Users of a field robot type standing up, at a shelf set into its instrument rack. The opening is 450 mm wide between aluminium bars and 295 mm deep, with a third bar on the user's side and the far side open. Along the two sides that stand 450 mm apart run ledges 25 mm wide, 6 mm below the bars' top. Each has two M4 threads, 50 mm either side of its middle and 15 mm in from the bar. The shelf holds a 436 × 128 mm keyboard, a mouse and small items, and takes 150 N from resting forearms. Rain reaches it. The maker needs 100 a year, and nothing should snag a mouse mat that overlaps the bars.

Nothing may stand above the bars, so the shelf fills the 6 mm over the ledges and lies flush. Plywood of that thickness spans the 400 mm between ledges: 150 N in the middle gives 150 × 400 / 4 = 15 N m, about 8.5 MPa over the 294 mm depth. It will bend by some 5 mm, which is acceptable for typing. Aluminium sheet would be colder to rest on and would ring.

The panel is routed to 294 × 449 mm. The 1 mm of play lets it drop in between bars that are set by hand, and lets the wood swell a little. Corners are rounded to 2 mm.

Four countersunk M4 screws go into the ledges, with their heads level with the surface. Faces, edges and holes are sealed with paint, since wet gets into plywood at its cut edges first.

The model, in CadQuery:

```python
"""Shelf."""

import cadquery as cq

CLEAR = {3: 3.4, 4: 4.5, 5: 5.5, 6: 6.6, 8: 9, 10: 11}  # clearance holes
PROFILE = 40
RACK_L = 750
RACK_W = 530
CROSSBAR_L = RACK_W - 2 * PROFILE
SIDE_RAIL_L = RACK_L / 2 - PROFILE
SHELF_T = 6
CLEAT_PITCH = 200
SHELF_SCREW_IN = 15
SIDES = (-1, 1)
CORNERS = [(x, y) for x in SIDES for y in SIDES]
SINK_D = 9  # for ISO 10642 M4
SHELF_SCREWS = [(x * CLEAT_PITCH / 4, y * (CROSSBAR_L / 2 - SHELF_SCREW_IN)) for x, y in CORNERS]

shelf = (
    cq.Workplane("XY")
    .rect(SIDE_RAIL_L - PROFILE - 1, CROSSBAR_L - 1)
    .extrude(-SHELF_T)
    .edges("|Z")
    .fillet(2)
    .pushPoints(SHELF_SCREWS)
    .cskHole(CLEAR[4], SINK_D, 90)
)

result = shelf
```
